An aluminium tool plate, 25 mm thick, hangs under a press platen. Between the platen's pads its front edge has no backing. This part stiffens a stretch of that edge.

From the machine's centre line:

- The platen's pads back the plate up to 80 mm, and again from 745 mm outward.
- Another stiffener ends at 440 mm. The stretch from there to the outer pad is free.
- Along the front edge, a strip 50 mm deep is free on top of the plate, with 40 mm of height.
- The nearest tool head pushes the plate up with 173 N, 529 mm out.
- The plate's underside is full of tooling, so the part must be fitted from above.
- The tool has a mass limit.
- Four a year, one on each side.

The part has to add stiffness with little mass, beside an aluminium plate. I choose a bar of the same alloy, 6061-T6, 40 mm wide and 20 mm thick. Counting the two as separate layers, the strip under the bar becomes (25³ + 20³) / 25³ = 1.5 times as stiff. The screws' grip adds something to that.

At 215 mm long, centred 628 mm out, it runs from 520.5 to 735.5 mm. That covers the stretch beside the outer pad and leaves 9.5 mm to it, so the bar never meets the platen. It weighs under 0.5 kg.

Two 9 mm holes, 160 mm apart, take M8 screws from above into the plate. The bar is sawn to length and drilled in a jig; no face needs milling.

The part in CadQuery (millimetres):

```python
"""Outer key. The origin is the middle of its underside, 628 mm out from the machine's centre line."""

import cadquery as cq

CLEAR = {3: 3.4, 4: 4.5, 5: 5.5, 6: 6.6, 8: 9, 10: 11, 12: 13.5, 16: 17.5}
OUTER_KEY = (215, 40, 20)
KEY_SCREW = 80

result = (
    cq.Workplane("XY")
    .rect(*OUTER_KEY[:2])
    .extrude(OUTER_KEY[2])
    .faces(">Z")
    .workplane(origin=(0, 0, OUTER_KEY[2]))
    .pushPoints([(-KEY_SCREW, 0), (KEY_SCREW, 0)])
    .hole(CLEAR[8])
)
```
